- Ties the two front feet of a folding chair together, about 60 mm above the floor, and keeps them a fixed distance apart.
- Each end is fixed in a wooden leg 22 mm thick. The legs' inner faces are 342 mm apart, 171 mm either side of the chair's middle.
- Each leg has a 15 mm through bore, square to its face.
- A user may rest a foot on the middle: 300 N down.
- It must not turn or work loose in changing humidity.
- 300 a year.

A foot on the middle decides the diameter. Taken as pinned at the legs' centres, 364 mm apart, the rung sees 300 × 364 / 4 = 27 Nm. At 20 mm diameter that is 35 MPa. If the legs hold it rigidly, the tenons see about 40 MPa. Both are safe for oak.

It is turned, so the shape can follow the load: 20 mm in the middle, swelling gently from 18 mm at the ends. The shoulders stand 342 mm apart and set the legs' spacing by themselves. The tenons are 14.9 mm, leaving 0.1 mm for glue in the 15 mm bores. They run the full 22 mm through the legs, with a 1 mm chamfer to start them.

Glue alone could let go as the wood swells and shrinks. A 5.1 mm hole therefore crosses each tenon at mid-length for a rivet, drilled through leg and tenon together once the joint is glued.

CAD program (OpenSCAD, mm):

```openscad
// Front rung.

$fn = 96;

SIDES = [-1, 1];
STOCK = 22;
INNER_X = 182;
RUNG_BORE = 15;
GLUE_PLAY = 0.1;
LEAD_IN = 1;
RUNG_D = 20;
RUNG_END_D = 18;
RIVET_HOLE = 5.1;
ARC_STEPS = 64;

// [x, radius] from the shoulder to the end of a tenon in the member at fixed_x.
function pin_profile(fixed_x, bore) =
    let (start = fixed_x - STOCK / 2, end = fixed_x + STOCK / 2, r = (bore - GLUE_PLAY) / 2)
    [[start, r], [end - LEAD_IN, r], [end, r - LEAD_IN]];

FRONT_RUNG_PIN = pin_profile(INNER_X, RUNG_BORE);

// Turns a profile of [x, radius] points about the x axis.
module turned(profile) {
    rotate([0, 90, 0])
        rotate_extrude()
            polygon([for (p = profile) [p[1], p[0]]]);
}

// Both ends of a rung or rail on one core along x, each with a cross hole for its rivet.
module pins(pin) {
    last = len(pin) - 1;
    end = pin[last][0];
    difference() {
        turned(concat(
            [[-end, 0], [end, 0]],
            [for (i = [last:-1:1]) pin[i]],
            [for (i = [1:last]) [-pin[i][0], pin[i][1]]]
        ));
        for (side = SIDES)
            translate([side * (end - STOCK / 2), 0, 0])
                rotate([90, 0, 0])
                    cylinder(d = RIVET_HOLE, h = 2 * RUNG_D, center = true);
    }
}

pin = FRONT_RUNG_PIN;

shoulder = pin[0][0];

// The rung swells in a shallow arc from RUNG_END_D at the shoulders to RUNG_D in the middle.
module bar() {
    rise = (RUNG_D - RUNG_END_D) / 2;
    arc_r = (shoulder * shoulder + rise * rise) / (2 * rise);
    arc_angle = asin(shoulder / arc_r);
    turned(concat(
        [for (i = [0:ARC_STEPS])
            let (a = arc_angle * (2 * i / ARC_STEPS - 1))
            [arc_r * sin(a), RUNG_D / 2 - arc_r * (1 - cos(a))]],
        [[shoulder, 0], [-shoulder, 0]]
    ));
}

union() {
    bar();
    pins(pin);
}
```
